- End member of a lift platform, 1,130 x 850 mm over its frame.
- Side members, 50 mm wide and 30 mm high, meet it at both corners. The corners should be closed, with no open section showing.
- Two solid bars, 50 mm wide and 30 mm high, butt against its inner face, centred 200 mm each side of its mid-length. They carry the platform.
- A 3 mm deck sheet lies on top of the frame. The space below the sheet is 30 mm high.
- Load: up to 10 kN downward through a block 90 mm long, centred 210 mm from mid-length on either side.
- Indoor use, painted.
- 60 a year.

The heavy load comes down only 10 mm from the centreline of a supporting bar, so this member mostly hands it across and does not span with it. A light tube is enough.

I take rectangular tube of 50 x 30 x 2 mm in S355, which matches the height and width of the side members. If the inner wall alone takes the 10 kN over the block's 90 mm, it sees 10,000/(90 x 2) = 56 MPa. That wall is also the one welded to the bar.

The tube is 850 mm long over its outer face and sawn to 45° at both ends. The mitres close the corners without caps and give a weld all round the section. There are no holes, so sawing is the only operation.

CAD program (CadQuery, mm):

```python
"""Platform end."""

import cadquery as cq

PLATFORM_W = 850
FRAME_W = 50
FRAME_H = 30
FRAME_WALL = 2


def box_tube(length, width, height, wall):
    """Rectangular tube along x, EN 10219."""
    bore = (
        cq.Workplane("XY")
        .box(length, width - 2 * wall, height - 2 * wall)
        .edges("|X")
        .fillet(wall)
    )
    return (
        cq.Workplane("XY")
        .box(length, width, height)
        .edges("|X")
        .fillet(2 * wall)
        .cut(bore)
    )


length = PLATFORM_W

mitre = (
    cq.Workplane("XY")
    .polyline([
        (-length / 2, 0),
        (length / 2, 0),
        (length / 2 - FRAME_W, FRAME_W),
        (FRAME_W - length / 2, FRAME_W),
    ])
    .close()
    .extrude(FRAME_H, both=True)
)

result = (
    box_tube(length, FRAME_W, FRAME_H, FRAME_WALL)
    .translate((0, FRAME_W / 2, 0))
    .intersect(mitre)
)
```
